This part pushes a raw potato through a grid of blades and drives the sticks out. It mounts on a sliding carriage and must come off forwards for washing, released by hand from behind.

Datum: the carriage's front face, centred on the grid.
- Grid: seven blades each way, 0.5 mm thick, 9.5 mm pitch, in an 81 mm window with 15 mm corner radii. At the end of the stroke the cutting edges are 15.4 mm ahead of the datum and the blades' backs 27.5 mm. The sticks must be pushed to the backs.
- Carriage: a 4.5 mm web with two openings, 4 mm wide and 6.6 mm high, whose outer edges are 37.65 mm each side of centre; also two 3.3 mm holes at (19, 9.5) and (−19, −9.5).
- It slides in a trough 80.4 mm wide inside, floor 40.7 mm below centre, corner radius 13.2 mm.
- Load 600 N. Food contact. 30,000 a year.

Each stick needs its own post, so the face is an 8 × 8 pattern without the four corners, where a post would strike the window's rounding. The 60 posts are 7.4 mm square, which leaves 0.8 mm to each blade face. They stand 15.5 mm high on a 12 mm block and so end level with the blades' backs.

Acetal suits food, water and springy catches, and one injection moulding makes the whole part. Posts and block are hollow from behind, which keeps most walls at 2 mm or less. The block is cross-shaped, because a full 76 mm square would hit the trough's rounded corners.

Two pegs locate it and two catches hold it. A catch is 2 mm thick and about 15 mm long up to its barb, and must bend 1.15 mm to let go: 1.5 × 2 × 1.15 / 14.8² = 1.6% strain, which acetal takes repeatedly. The catches reach 21 mm behind the carriage's face, where fingers can pinch them. Open bays beside them let the tool form the barbs without slides.

The part in CadQuery (millimetres):

```python
"""Pusher. Its back lies on z = 0 and its posts point down."""

from math import radians, tan
import cadquery as cq

CORE_DRAFT = 3
LONG_DRAFT = 1
LEAST_DRAFT = 0.6
PITCH = 9.5
BLADES = 7
POST, POST_R, POST_H, BLOCK_W, BLOCK_H, BLOCK_T, BLOCK_R = 7.4, 1, 15.5, 76, 61, 12, 2  # the posts end flush with the blades' backs
EAR_W, EAR_STEP = 57, 4  # under the top and bottom rows of posts
BLOCK_WALL, BLOCK_RIB, POST_CORE, PEG_D, PEG_H, LEAD_IN = 2, 1.2, 4.2, 3, 4, 0.8
CATCH_X = 37.5
CATCH_T = 2
CATCH_W = 6
CATCH_TOP = 21
CATCH_BAY = 15
BARB = 1.3
BARB_L = 4
CATCH_PLAY = 0.3
POSTS = [((i - BLADES / 2) * PITCH, (j - BLADES / 2) * PITCH) for i in range(BLADES + 1) for j in range(BLADES + 1) if {i, j} - {0, BLADES}]
PEGS = [(2 * PITCH, PITCH), (-2 * PITCH, -PITCH)]
WEB_T = 4.5


def slope(angle):
    return tan(radians(angle))


def pair(x, y=0):
    return [(-x, y), (x, y)]


def placed(body, points):
    """A copy of the body at each point."""
    return cq.Workplane("XY").pushPoints(points).eachpoint(lambda loc: body.val().moved(loc))


def drafted(width, height, z0, z1, angle, radius=0):
    """A rectangle drawn along Z from z0 to z1, narrowing by its draft, its corners rounded by radius."""
    outline = cq.Sketch().rect(width, height)
    if radius:
        outline = outline.vertices().fillet(radius)
    return cq.Workplane("XY", origin=(0, 0, z0)).placeSketch(outline).extrude(z1 - z0, taper=angle)


def under_barbs():
    """The room under the barbs, beside the pusher's block."""
    room = drafted(4 * BARB, CATCH_W + 1, -BLOCK_T, WEB_T + CATCH_PLAY, LEAST_DRAFT)
    return placed(room, pair(CATCH_X + 2 * BARB))


def catch_bays():
    """The block's side walls stop short of the catches, which lets it drain."""
    bay = drafted(4 * BLOCK_WALL, CATCH_BAY, 0, BLOCK_WALL - BLOCK_T, CORE_DRAFT)
    return placed(bay, pair(BLOCK_W / 2))


def spans(ribs, end):
    """The gaps between the ribs, from -end to end."""
    edges = [-end] + [rib + side * BLOCK_RIB / 2 for rib in ribs for side in (-1, 1)] + [end]
    return list(zip(edges[::2], edges[1::2]))


floor, hook, core = BLOCK_WALL - BLOCK_T, WEB_T + CATCH_PLAY, BLOCK_WALL - BLOCK_T - POST_H

# pockets between the ribs, in the block and in its ears
ribs = (-2 * PITCH, 0, 2 * PITCH)
ear_in, ear_out = (BLOCK_H - 1) / 2, BLOCK_W / 2 - BLOCK_WALL
pockets = [(x, y) for x in spans(ribs, BLOCK_W / 2 - BLOCK_WALL) for y in spans((-PITCH, PITCH), BLOCK_H / 2 - BLOCK_WALL)]
pockets += [(x, y) for x in spans(ribs, EAR_W / 2 - BLOCK_WALL) for y in ((-ear_out, -ear_in), (ear_in, ear_out))]

# catches, narrowing towards their tips
tip = CATCH_W / 2 - (CATCH_TOP - floor) * slope(LEAST_DRAFT)
catch_sides = (
    cq.Workplane("YZ")
    .polyline([(-CATCH_W / 2, floor), (CATCH_W / 2, floor), (tip, CATCH_TOP), (-tip, CATCH_TOP)])
    .close()
    .extrude(BLOCK_W)
)
catch = (
    cq.Workplane("XZ")
    .polyline([(CATCH_X - CATCH_T, floor), (CATCH_X + BARB, floor), (CATCH_X + BARB, hook + 0.5), (CATCH_X, hook + BARB_L),
               (CATCH_X - 0.12, CATCH_TOP - 2 * LEAD_IN), (CATCH_X - LEAD_IN, CATCH_TOP), (CATCH_X - CATCH_T + 0.3, CATCH_TOP)])
    .close()
    .extrude(CATCH_W, both=True)
    .intersect(catch_sides)
    .faces(">Z").edges("|X").chamfer(LEAD_IN)
)
catch = catch.mirror("YZ", union=True)

# block, ears and posts
pusher = (
    drafted(BLOCK_W, BLOCK_H, -EAR_STEP, -BLOCK_T, LONG_DRAFT, BLOCK_R)
    .union(drafted(EAR_W, BLOCK_W, -EAR_STEP, -BLOCK_T, LONG_DRAFT, BLOCK_R))
    .union(drafted(BLOCK_W, BLOCK_H, -EAR_STEP, 0, LONG_DRAFT, BLOCK_R))
    .union(placed(drafted(POST, POST, -BLOCK_T, -BLOCK_T - POST_H, LONG_DRAFT, POST_R), POSTS))
)
for (x0, x1), (y0, y1) in pockets:
    pocket = drafted(x1 - x0, y1 - y0, 0, floor, LONG_DRAFT, POST_R)
    pusher = pusher.cut(pocket.translate(((x0 + x1) / 2, (y0 + y1) / 2, 0)))
pusher = pusher.cut(catch_bays())

post_core = cq.Workplane(obj=cq.Solid.makeCone(
    POST_CORE / 2 - POST_H * slope(LONG_DRAFT), POST_CORE / 2, POST_H, cq.Vector(0, 0, core), cq.Vector(0, 0, 1)))
peg = cq.Workplane(obj=cq.Solid.makeCone(
    PEG_D / 2 + 0.1, PEG_D / 2 - 0.05, PEG_H - floor, cq.Vector(0, 0, floor), cq.Vector(0, 0, 1)))
peg = peg.faces(">Z").edges().chamfer(LEAD_IN)

pusher = (
    pusher.cut(placed(post_core, POSTS))
    .union(placed(peg, PEGS))
    .union(catch)
    .cut(under_barbs())
)

result = pusher
```
